We need the wheel body for a 1 kg pet robot, 60,000 a year. Take z outward from the tyre's inner face, on the axle's line.

The steel axle is 5.99 mm across, 5.2 over its flat, and ends at z 9.7 with an M2.5 thread. The bearing's inner ring, 8.2 across, has its face at z 3 and must be clamped by the wheel. The bearing sits in a fixed boss 16.6 across that also ends at z 3; the body's wall is at z -4. Pet hair must not reach that bearing.

The rubber tyre grips a 62 mm drum up to z 8.2, a cone out to 77 at z 12.2, then an 86 mm rim to z 18. It has six notches 3.1 wide and about 1.7 deep in its bore, from z 1.8. A hubcap with a 31 mm skirt lands at z 9; its D-shaped socket, 10.8 across and 4.5 to the flat, bottoms at z 12.

Worst case is 40 N on one wheel and 0.14 N·m.

The wheel has to pass 0.14 N·m from a small flat to the tyre and clamp the bearing ring. ABS does both, and at this volume a two-plate mould suits it.

The hub's nose lands on the inner ring at z 3. The bore runs to z 10, so the axle ends 0.3 mm short and the screw's pull goes through the hub to the ring. On the flat the peak pressure is about 3 × 140 / (6.7 × 2.0²), or 15 to 16 MPa, which ABS carries.

Twelve ribs behind the 3.3 mm web join hub area and drum and stiffen it against the 40 N. They face the body and stay unseen. A ring of 9 mm inner radius reaches back to z -2 and overlaps the boss by 5 mm with about 0.6 mm of gap, which keeps hair out.

Six keys on the drum fit the tyre's notches. In front, a D-shaped stub ending at z 12 keeps the hubcap from turning, and a low ring ends at z 8.9, 0.1 mm short of its skirt.

The part in build123d (millimetres):

```python
"""Wheel disc."""

import math
from build123d import *

RIB_DRAFT = 0.6
WHEEL_Y = 62
TREAD_W = 18
RIM_R, RIM_W, FLANGE_Z, DISH_Z, DISH_FOOT = 43, 1.8, 12.2, 7.2, 19
DRUM_R, DRUM_Z, FLANGE_R, WEB, SPOKES, KEYS, KEY_W, KEY_H = 31, 8.2, 38.5, 3.3, 12, 6, 3, 1
CAP_R = 15.5
CAP_Z = 9
CAP_WALL = 1.8
HUB_R = 5.3
HUB_FLAT = 4.4
HUB_END = 12
GUARD_R = 9
BEARING_BORE = 6
BEARING_W = 5
BEARING_RING = 8.2
BEARING_YS = (50, 60)
STUB_Y = 43.1
STUB_L = 28.6
STUB_FLAT = 5.2
STUB_TAP = 2.5
BEARINGS_END = BEARING_YS[1] + BEARING_W
CUT = Mode.SUBTRACT


def tan(degrees):
    return math.tan(math.radians(degrees))


def rib(long, wide, tip, root, at=(0, 0), draft=RIB_DRAFT):
    """A drafted rib along z, long (x) by wide (y) at its tip."""
    grow = 2 * abs(root - tip) * tan(draft)
    return Solid.make_loft([Wire.make_rect(long + g, wide + g, Plane((*at, z))) for g, z in ((0, tip), (grow, root))], ruled=True)


def turned(*points):
    """A body of revolution about z through (radius, z) points."""
    return Solid.revolve(Face(Wire.make_polygon([(r, 0, z) for r, z in points])), 360, Axis.Z)


def drafted(outline, start, end, draft=RIB_DRAFT):
    """An outline drawn along z from start to end, narrowing as it goes."""
    with BuildPart() as prism:
        extrude(outline.moved(Location((0, 0, start))), amount=abs(end - start), dir=(0, 0, end - start), taper=draft)
    return prism.solid()


def keyed(d, flat):
    """A circle with a flat toward +y."""
    with BuildSketch() as section:
        Circle(d / 2)
        with Locations((0, flat)):
            Rectangle(d, d, align=(Align.CENTER, Align.MIN), mode=CUT)
    return section.face()


web, nose = DISH_Z - WEB, BEARINGS_END - WHEEL_Y
lip = RIM_R - RIM_W
with BuildPart() as room:  # the hollow behind the dish, less its ribs
    with BuildSketch(Plane.XZ) as hollow:
        with BuildLine():
            Polyline((DRUM_R - WEB, 6.4), (DRUM_R - WEB + 0.25, -3), (0, -3), (0, nose), (BEARING_RING / 2, nose), (BEARING_RING / 2 + 0.5, web), (DISH_FOOT + 0.3, web))
            ThreePointArc((DISH_FOOT + 0.3, web), (23.5, 4.9), (DRUM_R - WEB, 6.4))
        make_face()
        fillet(hollow.vertices().sort_by(Axis.Y)[-1], 1)
    revolve(axis=Axis.Z)
    with PolarLocations((GUARD_R + 0.6 + DRUM_R - 1) / 2, SPOKES, start_angle=15):
        add(rib(DRUM_R - GUARD_R - 1.6, 2, 1.2, 12), mode=CUT)
with BuildPart() as wheel:
    with BuildSketch(Plane.XZ):
        with BuildLine():
            Polyline((CAP_R, CAP_Z - 0.1), (CAP_R - CAP_WALL, CAP_Z - 0.1), (CAP_R - CAP_WALL - 0.1, DISH_Z), (0, DISH_Z), (0, 1), (DRUM_R - WEB - 1, 1), (DRUM_R - WEB, 0.5), (DRUM_R - 0.6, 0.5),
                     (DRUM_R - 0.25, 1.1), (DRUM_R, DRUM_Z), (FLANGE_R, FLANGE_Z), (RIM_R, FLANGE_Z),
                     (RIM_R - 0.1, TREAD_W - 0.4), (RIM_R - 0.5, TREAD_W), (lip + 0.4, TREAD_W), (lip, TREAD_W - 0.4), (lip - 0.1, TREAD_W - 1.3), (lip - 1, TREAD_W - 1.4))
            ThreePointArc((lip - 1, TREAD_W - 1.4), (29, 10.3), (DISH_FOOT, DISH_Z))
            ThreePointArc((DISH_FOOT, DISH_Z), (CAP_R + 1.4, DISH_Z + 0.4), (CAP_R, CAP_Z - 0.1))
        make_face()
    revolve(axis=Axis.Z)
    add(room.part, mode=CUT)
    add(turned((GUARD_R, -2), (GUARD_R + 1.1, -2), (GUARD_R + 1.25, web + 0.5), (GUARD_R - 0.15, web + 0.5)))  # hair guard
    with PolarLocations(DRUM_R - 0.5, KEYS):
        add(rib(2 * KEY_H + 0.7, KEY_W - 0.3, 2, DRUM_Z + 1))
    add(drafted(keyed(2 * HUB_R, HUB_FLAT), DISH_Z - 1, HUB_END))
    add(drafted(keyed(BEARING_BORE + 0.2, STUB_FLAT - BEARING_BORE / 2 + 0.1), nose, STUB_Y + STUB_L + 0.3 - WHEEL_Y), mode=CUT)  # the stub axle's seat
    Cylinder(STUB_TAP / 2 + 0.2, 30, mode=CUT)

result = wheel.part
```
